Under a mopping robot, a swivelling wheel unit needs its lower half, which holds the axle in, keeps lint out and comes off from below for cleaning. Heights are from the floor, and x runs along the axle: the 3 mm steel axle lies at 15 mm, where the upper half ends in a 30 x 24.4 mm frame with a 25 x 20.8 mm chamber, and carries a gear of 9.4 mm radius and two wheels, 30 mm in diameter and 8 mm wide, at x = ±23 mm. The upper half takes 2 mm screws, 6 mm long, at y = ±17.5 mm, and has 2.3 mm locating holes at (9, 16.5) and (−9, −16.5). The unit turns in a well of 35 mm radius that opens at 6 mm, always in damp; at stall the gear pushes the axle with 24 N sideways, 5 N down and 7 N along x, and 100,000 a year are needed.

Water and a turning steel axle point to acetal, which needs no separate bearing. The piece is moulded as a shallow dish with the lower half of the gear chamber standing in it.

Two half-round seats, 3.12 mm across and 2.5 mm wide, close on the axle. Two pegs line the halves up, so the sideways push meets a round bearing and not a step.

The gear reaches down to 5.6 mm. The floor's inside lies at 5.2 mm and it is 1.6 mm thick, which leaves 3.6 mm of ground clearance.

The dish has 33.5 mm radius, so only about 1.4 mm stays open round it in the well. Wheel windows of 10 x 26 mm leave 1 mm beside each wheel.

The screw heads sit in deep 4.4 mm bores with 1.6 mm of plastic above them. Short screws then reach 4.4 mm into the upper half, and nothing hangs below the floor.

The model, in OpenSCAD:

```openscad
// Turret cover. Screwed on from below, so that the wheels come out with the robot shut.

$fn = 96;

WALL = 2;
THIN = 1.6;
RIB = 1.2;
DRAFT = 1;
RIB_DRAFT = 0.6;
BEARING_PLAY = 0.12;  // bores that set a gear mesh, on the diameter
SMALL_HOLE = 2.3;
WHEEL_D = 30;
WHEEL_W = 8;
TRACK = 46;
AXLE_Z = WHEEL_D / 2;
CAGE = [30, 24.4];
CAGE_IN = [25, 20.8];
TURRET_R = 33.5;
TURRET_Z = 3.6;
TURRET_RIM_Z = 12;
TURRET_SCREWS = [[0, 17.5], [0, -17.5]];
TURRET_PEGS = [[9, 16.5], [-9, -16.5]];
HEAD_BORE = 4.4;
AXLE_D = 3;
eps = 0.01;

// How far a drafted wall leans over that height.
function lean(height, angle = DRAFT) = abs(height) * tan(angle);

// The arc that rounds corner p between its neighbours a and b.
function rounded(a, p, b, radius, steps = 16) =
    let (
        u = (a - p) / norm(a - p),
        v = (b - p) / norm(b - p),
        half = acos(u * v) / 2,
        centre = p + (u + v) / norm(u + v) * radius / sin(half),
        from = p + u * radius / tan(half) - centre,
        start = atan2(from[1], from[0]),
        sweep = (cross(u, v) < 0 ? 1 : -1) * (180 - 2 * half)
    )
    [for (i = [0 : steps])
        let (t = start + sweep * i / steps)
        centre + radius * [cos(t), sin(t)]];

// A drafted round post, d across at its tip.
module post(d, root, tip, angle = RIB_DRAFT) {
    translate([0, 0, root])
        cylinder(h = tip - root, r1 = d / 2 + lean(tip - root, angle), r2 = d / 2);
}

// A cored hole, upwards from its mouth, with a lead-in there.
module bore(d, mouth, end, lead) {
    rotate_extrude()
        polygon([
            [0, mouth - eps],
            [d / 2 + lead, mouth - eps],
            [d / 2 + lead, mouth],
            [d / 2, mouth + lead],
            [d / 2, end + eps],
            [0, end + eps]
        ]);
}

// A drafted block or rib, length x width at its root.
module block(length, width, root, tip, corner, angle = RIB_DRAFT) {
    hull()
        for (x = [-1, 1], y = [-1, 1])
            translate([x * (length / 2 - corner), y * (width / 2 - corner), root])
                mirror([0, 0, tip < root ? 1 : 0])
                    cylinder(h = abs(tip - root), r1 = corner, r2 = corner - lean(tip - root, angle));
}

floor = TURRET_Z + THIN;
root = 2 * lean(AXLE_Z - TURRET_Z - THIN, RIB_DRAFT);

module shell() {
    p = [
        [0, TURRET_Z],
        [TURRET_R - 0.3, TURRET_Z],
        [TURRET_R, TURRET_RIM_Z],
        [TURRET_R - THIN, TURRET_RIM_Z],
        [TURRET_R - THIN - 0.3, floor],
        [0, floor]
    ];
    rotate_extrude($fn = 192)
        polygon(concat(
            [p[0]],
            rounded(p[0], p[1], p[2], 2.5),
            [p[2], p[3]],
            rounded(p[3], p[4], p[5], 0.8),
            [p[5]]
        ));
}

module cage() {
    difference() {
        block(CAGE[0] + root, CAGE[1] + root, floor - eps, AXLE_Z, 3);
        block(CAGE_IN[0], CAGE_IN[1], AXLE_Z + eps, floor - 2 * eps, 1.2);
        translate([0, 0, AXLE_Z])
            rotate([0, 90, 0])
                cylinder(h = CAGE[0] + 2, d = AXLE_D + BEARING_PLAY, center = true);
    }
}

module cover() {
    difference() {
        union() {
            shell();
            cage();
            for (p = TURRET_SCREWS)
                translate(p)
                    post(HEAD_BORE + 2 * RIB, floor - eps, AXLE_Z);
            for (p = TURRET_PEGS)
                translate(p) {
                    post(3, floor - eps, AXLE_Z);
                    post(SMALL_HOLE - 0.3, AXLE_Z - eps, AXLE_Z + WALL, 3);
                }
        }
        for (x = [-TRACK / 2, TRACK / 2])
            translate([x, 0, 0])
                block(WHEEL_W + 2, WHEEL_D - 4, floor + eps, TURRET_Z - eps, 1.5, DRAFT);
        for (p = TURRET_SCREWS)
            translate(p) {
                post(HEAD_BORE, TURRET_Z - eps, AXLE_Z - THIN);
                bore(SMALL_HOLE, AXLE_Z - THIN, AXLE_Z, 0.2);
            }
    }
}

cover();
```
